- Job: carries a blade server of up to 7 kg (69 N) in its bay's overhead track and guides it as it slides in, rear end first.
- Blade side: a flat 1 mm steel wall with four 3.1 mm holes in line, at 0, 120, 240 and 355 mm from the first. The wall is free from 24 mm ahead of the first hole to its rear edge, 370 mm behind it. The rivets are 3 mm, with heads 5.2 mm across and 1.8 mm high.
- Track side, centred on the holes: it takes a T-shaped head 24 mm wide, on a neck of up to 15 mm. The track's roof is 6 mm above the wall. Its shelves need 3.5 mm clear between wall and head.
- The technician finds the track by feel, so entry must forgive a small sideways error.
- Indoor air, 10 to 55 °C, repeated sliding.
- 100,000 a year.

The track wants a T-head over a narrow neck, and one folded strip gives both. I stamp the rail from 1 mm DC01 steel and paint it black. It is a channel 11 mm wide, open away from the wall, with lips turned out to 24 mm. The height is 5 mm, which leaves 4 mm under the lips for the shelves and 1 mm below the track's roof. The rivet heads lie inside the channel, out of the track's way.

The worst moment is entry, when one rivet may carry everything. Each lip then takes 35 N, at most 12 mm from the middle. At the edge of the rivet's head, with 20 mm of web working, that gives 35 × 9.4 / (20 × 1² / 6) = 99 MPa, against a yield of about 140 MPa.

The rail is 385 mm long and ends flush with the wall. Over the last 10 mm each lip narrows by 2.5 mm, so the head enters at 19 mm wide. The neck has no such lead-in, so it is slim all along. Where the track takes just 15 mm, a channel 14.4 mm wide would forgive only 0.3 mm a side, too little to find by feel; at 11 mm it forgives 2 mm a side and leaves 9 mm inside for the rivet heads.

The model, in FreeCAD:

```python
"""Rail.

X runs rearward from the rail's front end, 15 mm ahead of the first hole; Y runs from the wall's face toward the track's roof,
and Z across from the line of holes. DEPTH, RAIL_X and RAIL_RIVETS are measured from the front edge of the blade's wall.
"""

import FreeCAD as App
import Part
from FreeCAD import Vector

DEPTH = 485
SHEET = 1.0
RAIL_X = 100
RAIL_HIGH = 5
RAIL_WEB = 5.5
RAIL_LIP = 12
RAIL_RIVETS = (115, 235, 355, 470)

h, long = SHEET / 2, DEPTH - RAIL_X
inner = RAIL_WEB - SHEET

profile = [
    (RAIL_HIGH, -RAIL_LIP), (RAIL_HIGH, -inner), (SHEET, -inner),
    (SHEET, inner), (RAIL_HIGH, inner), (RAIL_HIGH, RAIL_LIP),
    (RAIL_HIGH - SHEET, RAIL_LIP), (RAIL_HIGH - SHEET, RAIL_WEB), (0, RAIL_WEB),
    (0, -RAIL_WEB), (RAIL_HIGH - SHEET, -RAIL_WEB), (RAIL_HIGH - SHEET, -RAIL_LIP),
]
points = [Vector(0, y, z) for y, z in profile]
rail = Part.Face(Part.makePolygon(points + points[:1])).extrude(Vector(long, 0, 0))

# bends: inside radius of one thickness, outside radius of two
bends = [e for e in rail.Edges if e.Length > long / 2 and abs(e.CenterOfMass.z) < RAIL_LIP - h]
rail = rail.makeFillet(SHEET, [e for e in bends if h < e.CenterOfMass.y < RAIL_HIGH - h])

bends = [e for e in rail.Edges if e.Length > long / 2 and abs(e.CenterOfMass.z) < RAIL_LIP - h]
rail = rail.makeFillet(2 * SHEET, [e for e in bends if not h < e.CenterOfMass.y < RAIL_HIGH - h])

for s in (-1, 1):  # lead-in
    corner = Part.makePolygon([
        Vector(long - 10, 0, s * RAIL_LIP),
        Vector(long, 0, s * RAIL_LIP),
        Vector(long, 0, s * (RAIL_LIP - 2.5)),
        Vector(long - 10, 0, s * RAIL_LIP),
    ])
    rail = rail.cut(Part.Face(corner).extrude(Vector(0, RAIL_HIGH, 0)))

for x in RAIL_RIVETS:
    rail = rail.cut(Part.makeCylinder(3.1 / 2, SHEET, Vector(x - RAIL_X, 0, 0), Vector(0, 1, 0)))

result = rail
Part.show(result)
```
